The top of a mobile robot, 800 x 560 mm with R60 corners like the base below, on which a robot arm and a part station stand. From its middle, a welded frame offers twelve M6 threads: at 101 and 302 mm each way along both sides, 239 mm out, and at 164 mm each way across both ends, 368 mm out. The arm's pedestal has a 170 mm flange with eight M8 screws on a 132 mm circle, 286 mm ahead, which reach 13.5 mm down; it brings up to 205 N m and a cable through the middle. Two part nests with 50 mm bodies sit on the centre line, 100 mm ahead and 63 mm behind, each on three M3 screws on a 65 mm circle, one of them to the right. A part turner's stand, 148 mm behind and 152 mm to the left, has four M5 screws at 112 x 40 mm; two M6 screws with 10 mm heads go up through the top into the turner, 38 mm ahead of the stand's middle and 38 mm behind it, and a cable between them. On the right, the station's cover has six M4 screws: 129 and 305 mm behind at 37 mm out, 95 mm behind at 66 and 136 mm out, and 339 mm behind at 66 and 204 mm out. Under it the controller has two, 250 mm behind at 149 and 231 mm out, and its cables come up 215 mm behind and 110 mm out. The cabinet's door turns on a 5 mm pin that is pressed 10 mm into the underside, 307 mm ahead and 272 mm to the left. People load parts by hand, so nothing may catch. At most 25 kg; 120 a year.

The pedestal's screws settle the thickness. 205 N m on eight screws of a 132 mm circle loads the worst with 205,000 / (4 × 66) = 776 N, and they need thread for their 13.5 mm.

- Plate of 6061-T6, 15.88 mm thick, takes these threads directly, without nuts below. It weighs about 19 kg; steel of that thickness would weigh about 54 and break the limit.
- The pedestal's flange reaches over the line of the front frame screws, so the moment goes into the frame close by.
- The frame's screw heads are sunk 7 mm, which puts them 1 mm under the surface and leaves 8.9 mm of metal.
- The plate is routed on a vacuum table with its ports: 60 mm for the arm's cable, 30 mm for the station's and 50.2 mm for each nest. The upper edge has a 1 mm chamfer for hands and sleeves.

CAD program (FreeCAD, mm):

```python
"""Deck. The origin lies on the floor under its middle, 820 below its upper face; -x is ahead and +y is to the right."""

import math
import FreeCAD as App
import Part
from FreeCAD import Vector

FIVE_8 = 15.88
PITCH = {2.5: 0.45, 3: 0.5, 4: 0.7, 5: 0.8, 6: 1, 8: 1.25, 10: 1.5, 12: 1.75}
CLEAR = {2.5: 2.9, 3: 3.4, 4: 4.5, 5: 5.5, 6: 6.6, 8: 9}
COUNTERBORE = {3: 6.5, 4: 8, 5: 9.5, 6: 11, 8: 14.5}
POINT = 0.3  # height of a 118 degree drill's point, in diameters
LEAD_IN = 0.4
HALF_LENGTH, HALF_WIDTH, CORNER = 400, 280, 60
DECK_TOP = 820
DECK_Z = DECK_TOP - FIVE_8
RAIL_Y, CROSS_X = 239, 368
DECK_SIDE_SCREWS, DECK_END_SCREWS = (-302, -101, 101, 302), (-164, 164)


class DOOR:
    pivot_x, pivot_y, pin = -307, -272, 5


EAR = 12


class NEST:
    xs, body, pcd, screws = (-100, 63), 50, 65, 3


class STAND:
    x, y, screws, bolts = 148, -152, (112, 40), (-38, 38)


class STATION:
    x0, x1, y0, y1 = 104, 330, 46, 264
    cut, flange, port, port_d = 108, 14, (215, 110), 30


class MODULE:
    x, y, h = 250, 190, 70


ARM_X, DECK_PORT = -286, 60


class RISER:
    screws = 8


FOOT_PCD = 132
UP, DOWN = Vector(0, 0, 1), Vector(0, 0, -1)


def sin(angle):
    return math.sin(math.radians(angle))


def cos(angle):
    return math.cos(math.radians(angle))


def circle_of(r, count, z=0, start=0):
    return [Vector(r * cos(a), r * sin(a), z) for a in (start + 360 * k / count for k in range(count))]


def corners(dx, dy):
    return [(sx * dx / 2, sy * dy / 2) for sx in (-1, 1) for sy in (-1, 1)]


def within(frame, places):
    return [frame + p for p in places]


def blind(place, d, depth, way=UP):
    """A drilled hole with a pointed end; way points out of the metal."""
    hole = Part.makeCylinder(d / 2, depth + 0.3, place + way * 0.3, way * -1)
    point = Part.makeCone(d / 2, 0, POINT * d, place - way * depth, way * -1)
    return hole.fuse(point)


def drilled(places, d, depth):
    return [Part.makeCylinder(d / 2, depth + 0.6, p - UP * (depth + 0.3)) for p in places]


def tapped(places, m, depth, through=False):
    if through:
        return drilled(places, m, depth)
    pitch = PITCH[m]
    d = round(m - pitch + 0.001, 1)
    return [blind(p, d, depth + 3 * pitch).fuse(Part.makeCylinder(m / 2, depth + 0.3, p - UP * depth)) for p in places]


def cleared(places, m, depth):
    return drilled(places, CLEAR[m], depth)


def counterbored(places, m, depth, counter_depth):
    return [hole.fuse(Part.makeCylinder(COUNTERBORE[m] / 2, counter_depth + 0.3, p - UP * counter_depth))
            for p, hole in zip(places, cleared(places, m, depth))]


def reamed(places, d, depth, way=UP):
    return [blind(p, d, depth, way) for p in places]


SIDES = (-1, 1)


def flat_places(points, z):
    return [Vector(x, y, z) for x, y in points]


def ear_screws(h, z):
    return flat_places([(0, side * (h + EAR) / 2) for side in SIDES], z)


def door_pin(z):
    return [Vector(DOOR.pivot_x, DOOR.pivot_y, z)]


def deck_screws(z):
    sides = [(x, side * RAIL_Y) for side in SIDES for x in DECK_SIDE_SCREWS]
    return flat_places(sides + [(side * CROSS_X, y) for side in SIDES for y in DECK_END_SCREWS], z)


def riser_screws(z):
    return circle_of(FOOT_PCD / 2, RISER.screws, z)


def nest_screws(z):
    return circle_of(NEST.pcd / 2, NEST.screws, z, 90)


def stand_screws(z):
    return flat_places(corners(*STAND.screws), z)


def stand_bolts(z):
    return flat_places([(x, 0) for x in STAND.bolts], z)


def station_screws(z):
    s, out = STATION, STATION.flange - 5
    along_x, along_y = (s.x0 + 25, s.x1 - 25), (s.y0 + 20, s.y1 - s.cut - 20)
    return flat_places([(x, s.y0 - out) for x in along_x] + [(s.x0 - out, y) for y in along_y] + [(s.x1 + out, y) for y in (s.y0 + 20, s.y1 - 60)], z)


DECK_CHAMFER, DECK_SUNK = 1, 7
RISER_PLACE, STAND_PLACE, MODULE_PLACE = Vector(ARM_X, 0, DECK_TOP), Vector(STAND.x, STAND.y, DECK_TOP), Vector(MODULE.x, MODULE.y, DECK_TOP)
NEST_PLACES = [Vector(x, 0, DECK_TOP) for x in NEST.xs]
DECK_PORTS = [(ARM_X, 0, DECK_PORT), (*STATION.port, STATION.port_d), *[(x, 0, NEST.body + 0.2) for x in NEST.xs]]


def deck_holes():
    return (counterbored(deck_screws(DECK_TOP), 6, FIVE_8, DECK_SUNK) + tapped(within(RISER_PLACE, riser_screws(0)), 8, FIVE_8, True)
            + tapped([p for place in NEST_PLACES for p in within(place, nest_screws(0))], 3, 7)
            + tapped(within(STAND_PLACE, stand_screws(0)), 5, FIVE_8, True) + drilled(within(STAND_PLACE, stand_bolts(0)) + [STAND_PLACE], 12, FIVE_8)
            + tapped(station_screws(DECK_TOP) + within(MODULE_PLACE, ear_screws(MODULE.h, 0)), 4, 9)
            + reamed(door_pin(DECK_Z), DOOR.pin - 0.02, 10, DOWN))


def deck_ports():
    return [hole for x, y, d in DECK_PORTS for hole in drilled([Vector(x, y, DECK_TOP)], d, FIVE_8)]


deck = Part.makeBox(2 * HALF_LENGTH, 2 * HALF_WIDTH, FIVE_8, Vector(-HALF_LENGTH, -HALF_WIDTH, DECK_Z))
deck = deck.makeFillet(CORNER, [e for e in deck.Edges if e.BoundBox.ZLength > FIVE_8 / 2])
deck = deck.makeChamfer(DECK_CHAMFER, [e for e in deck.Edges if e.CenterOfMass.z > DECK_TOP - 0.01])
deck = deck.makeChamfer(LEAD_IN, [e for e in deck.Edges if e.CenterOfMass.z < DECK_Z + 0.01])
deck = deck.cut(deck_ports() + deck_holes())

result = deck
Part.show(result)
```
